Design the top frame that closes a toy's solar module and holds the panel in it. Datum: the panel's middle on the joint plane with the tray below; u forward, y across, sizes in mm.

- Panel: board 33.8 x 27, top flush with the joint, carrying a clear resin dome 32.2 x 25.6 and 1.8 high that must see the sun.
- Tray: outline 52.4 x 34, from u −28.2 to 24.2; its tail is an arc of radius 45 with corners of 10.5, its nose one of 22 with corners of 11. Six-sided sockets, 1.5 across flats and 2.2 deep, at (19, ±7) and (−23.3, ±11.3). Catch ledges at (−5, ±15), undersides 4.1 below the joint.
- Two terminal springs, 4 diameter and 7 long, lie behind the panel at y ±6.7, from u −17.4 back, axes 1.2 below the joint. The one at +y is the plus. A child pushes bare wires, 0.5 thick, through their coils at u −20.1 and must see which pole is which.
- Two thumbs close it, with 50 N at most; a small tool may open it.
- Annual quantity: 200,000.

The resin dome nearly fills the board, so there is little to hold it by. The window is about 32.6 x 26 mm at the joint and flares upward. That clears the dome by 0.2 mm and leaves the frame 0.6 and 0.5 mm of board to bear on.

The frame is moulded in ABS, about 2.8 mm high at the ends of the window, with 1.2 mm walls. Two slots, 2 mm wide with rounded edges, open over the springs for the wires. A plus and a minus, raised by 0.2 mm, stand behind them.

Closing force decides the joint. Four pins, 1.55 mm at the root, taper by 2 degrees and so grip only near the end; I estimate 45 N in all, to be tested. Two hooks, 4.2 mm down to their barbs and 1 mm thick, narrow from 4.5 mm to about 2 mm, which spreads the bending along them. Their barbs catch by 0.35 mm. Each hook costs a small slide in the mould.

CAD program (CadQuery, mm):

```python
"""Bezel."""

from math import radians, sqrt, tan
import cadquery as cq

WALL, RIB, DRAFT, RIB_DRAFT = 1.2, 1.15, 1.0, 0.6
PLAY = 0.2  # clearance of running fits, on the diameter
LEAD = 0.3
PIN_D, PIN_L, BOSS_D = 1.5, 2.0, 3.6  # pins that locate two shells on each other
PIN_TIGHT, PIN_TAPER = 0.05, 2  # they are tight at the root only, so that a child's thumbs close the shells
HOOK_W = 4.5
HOOK_T = 1.0
HOOK_L = 4.2
HOOK_BARB = 0.45
HOOK_TAPER, HOOK_NOSE = 14, 0.7  # each narrows toward its barb; closing bends it 0.35, to 14 MPa (32 if its shell is held rigid)
SPRING_D = 4.0
SPRING_L = 7.0
BARE_D = 0.5  # a wire's twisted end, which parts two coils and lengthens the spring by as much
SPRING_SPARE = 0.5  # left in a pocket once the wire is in
SPRING_ROOM = SPRING_L + BARE_D + SPRING_SPARE
MODULE_HALF, NOSE_U, TAIL_U = 17.0, 24.2, -28.2
NOSE_R, NOSE_CORNER, TAIL_R, TAIL_CORNER = 22.0, 11.0, 45.0, 10.5
BEZEL_H, BEZEL_CROWN, BEZEL_EDGE = 3.4, (230, 115), 1.2  # crown radii along and across
WINDOW_L, WINDOW_W, WINDOW_R = 32.8, 26.2, 1.0
TAIL_SLOT_U, TAIL_SLOT_Y, TAIL_SLOT_EDGE = (-21.1, -19.1), 4.1, 0.4
POLE_U, POLE_Y, POLE_L, POLE_W, POLE_H = -24.0, 7.5, 3.2, 0.9, 0.2  # the raised plus and minus behind the slots
MODULE_PINS = [(u, s * y) for s in (-1, 1) for u, y in ((19.0, 7.0), (-23.3, 11.3))]
MODULE_HOOK_U, MODULE_HOOK_Y = -5.0, 14.9
PANEL_SPRING_U, PANEL_SPRING_Y, PANEL_SPRING_Z = -17.4, 6.7, -1.2
SIDES = (-1, 1)


def prism(x, y, z, r=0.0, lean=DRAFT):
    """A block over the spans x and y, with corners of radius r, that narrows from z[0] to z[1]."""
    plane = cq.Plane((sum(x) / 2, sum(y) / 2, z[0]), (1, 0, 0), (0, 0, z[1] - z[0]))
    outline = cq.Sketch().rect(x[1] - x[0], y[1] - y[0])
    if r:
        outline = outline.vertices().fillet(r).reset()
    return cq.Workplane(plane).placeSketch(outline).extrude(abs(z[1] - z[0]), taper=lean)


def post(x, y, d, z, lean=DRAFT):
    """A round post or core pin that narrows from z[0] to z[1]."""
    height = abs(z[1] - z[0])
    plane = cq.Plane((x, y, z[0]), (0.6, 0.8, 0), (0, 0, z[1] - z[0]))
    cone = cq.Solid.makeCone(d / 2, d / 2 - height * tan(radians(lean)), height)
    return cq.Workplane(obj=cone.moved(plane.location))


def span(half, middle=0.0):
    return middle - half, middle + half


def shell_pin(x, y):
    """A tapered pin with a lead-in, standing on the seam."""
    return post(x, y, PIN_D + PIN_TIGHT, (0, -PIN_L), PIN_TAPER).edges("<Z").chamfer(LEAD)


def hooks():
    """Tapered hooks that hang from the seam, each with a square barb on its outer side."""
    tip = -HOOK_L - HOOK_NOSE
    return (
        cq.Workplane("YZ")
        .polyline([(0, 0), (0, -HOOK_L), (HOOK_BARB, -HOOK_L), (HOOK_BARB, -HOOK_L - 0.15), (0, tip), (0.05 - HOOK_T, tip), (-HOOK_T, 0)])
        .close()
        .extrude(HOOK_W, both=True)
        .intersect(prism(span(HOOK_W / 2), span(4), (0, tip), lean=HOOK_TAPER))
        .translate((MODULE_HOOK_U, MODULE_HOOK_Y, 0))
        .mirror("XZ", union=True)
    )


def hook_roots(reach):
    """The ribs that carry the hooks, up to the shell's roof."""
    return (
        prism(span(HOOK_W / 2 + 0.15), (-HOOK_T - 0.15, reach), (10, -1), lean=RIB_DRAFT)
        .translate((MODULE_HOOK_U, MODULE_HOOK_Y, 0))
        .mirror("XZ", union=True)
    )


def module_outline(inset=0.0):
    half = MODULE_HALF - inset
    nose = NOSE_U - NOSE_R + sqrt((NOSE_R - inset) ** 2 - half ** 2)
    tail = TAIL_U + TAIL_R - sqrt((TAIL_R - inset) ** 2 - half ** 2)
    wire = (
        cq.Workplane("XY")
        .moveTo(nose, -half)
        .threePointArc((NOSE_U - inset, 0), (nose, half))
        .lineTo(tail, half)
        .threePointArc((TAIL_U + inset, 0), (tail, -half))
        .close()
        .val()
    )
    face = cq.Face.makeFromWires(wire)
    face = face.fillet2D(NOSE_CORNER - inset, [v for v in face.Vertices() if v.X > 0])
    face = face.fillet2D(TAIL_CORNER - inset, [v for v in face.Vertices() if v.X < 0])
    return cq.Workplane(obj=face)


def crown(height, radii):
    """A slab whose top is curved both ways, with these radii along and across."""
    along, over = radii
    half = MODULE_HALF + 3
    sections = []
    for u in (-32, 0, 32):
        top, sag = height - u ** 2 / (2 * along), half ** 2 / (2 * over)
        sections.append(
            cq.Workplane("YZ", origin=(u, 0, 0))
            .bezier([(-half, top - sag), (0, top + sag), (half, top - sag)])
            .lineTo(half, -8)
            .lineTo(-half, -8)
            .close()
            .val()
        )
    return cq.Workplane(obj=cq.Solid.makeLoft(sections))


def tail_slots():
    return prism(TAIL_SLOT_U, (TAIL_SLOT_Y, 20), (6, -1), lean=RIB_DRAFT).mirror("XZ", union=True)


def bezel_window():
    return prism(span(WINDOW_L / 2 + 0.2), span(WINDOW_W / 2 + 0.2), (BEZEL_H + 1, -0.5), WINDOW_R + 0.2, 4)


def panel_spring_rooms():
    """Troughs for the panel's two springs, with room for them to open."""
    return (
        cq.Workplane("YZ", origin=(PANEL_SPRING_U - SPRING_ROOM, 0, 0))
        .pushPoints([(s * PANEL_SPRING_Y, PANEL_SPRING_Z - 1) for s in SIDES])
        .slot2D(2 + SPRING_D + PLAY, SPRING_D + PLAY, 90)
        .extrude(SPRING_ROOM + PLAY / 2)
    )


def pole_marks():
    """A raised plus behind one slot and a minus behind the other."""
    z = (BEZEL_H - 1.8, BEZEL_H + 1)
    return (
        prism(span(POLE_W / 2, POLE_U), span(POLE_L / 2, POLE_Y), z)
        .mirror("XZ", union=True)
        .union(prism(span(POLE_L / 2, POLE_U), span(POLE_W / 2, POLE_Y), z))
        .intersect(crown(BEZEL_H + POLE_H, BEZEL_CROWN))
    )


room = (
    module_outline(WALL)
    .extrude(BEZEL_H, taper=DRAFT)
    .intersect(crown(BEZEL_H - WALL, BEZEL_CROWN))
    .cut(prism(span(WINDOW_L / 2 + RIB), span(WINDOW_W / 2 + RIB), (BEZEL_H, -1)))
    .cut(prism((TAIL_SLOT_U[0] - RIB, -WINDOW_L / 2), (TAIL_SLOT_Y - RIB, 20), (BEZEL_H, -1)).mirror("XZ", union=True))
)
for u, y in MODULE_PINS:
    room = room.cut(post(u, y, BOSS_D, (BEZEL_H, -1)))
room = room.cut(hook_roots(2))

# the upper rims of the window and of the tail slots
window_rim = cq.selectors.BoxSelector(
    (-WINDOW_L / 2 - 0.6, -WINDOW_W / 2 - 0.9, 1), (WINDOW_L / 2 + 0.6, WINDOW_W / 2 + 0.9, BEZEL_H + 1), boundingbox=True
)
slot_sides = cq.selectors.BoxSelector(
    (TAIL_SLOT_U[0] - 0.2, -MODULE_HALF - 1, -1), (TAIL_SLOT_U[1] + 0.2, MODULE_HALF + 1, BEZEL_H + 1), boundingbox=True
)

p = (
    module_outline()
    .extrude(BEZEL_H + 1, taper=2)
    .intersect(crown(BEZEL_H, BEZEL_CROWN))
    .faces(">Z")
    .edges()
    .fillet(BEZEL_EDGE)
    .cut(bezel_window())
    .edges(window_rim)
    .fillet(LEAD)
    .cut(tail_slots())
    .edges(slot_sides)
    .filter(lambda e: e.geomType() != "LINE")  # the slots' inner corners and feet stay sharp
    .fillet(TAIL_SLOT_EDGE)
    .union(pole_marks())
    .cut(room)
    .cut(panel_spring_rooms())
    .union(hooks())
)
for u, y in MODULE_PINS:
    p = p.union(shell_pin(u, y))

result = p
```
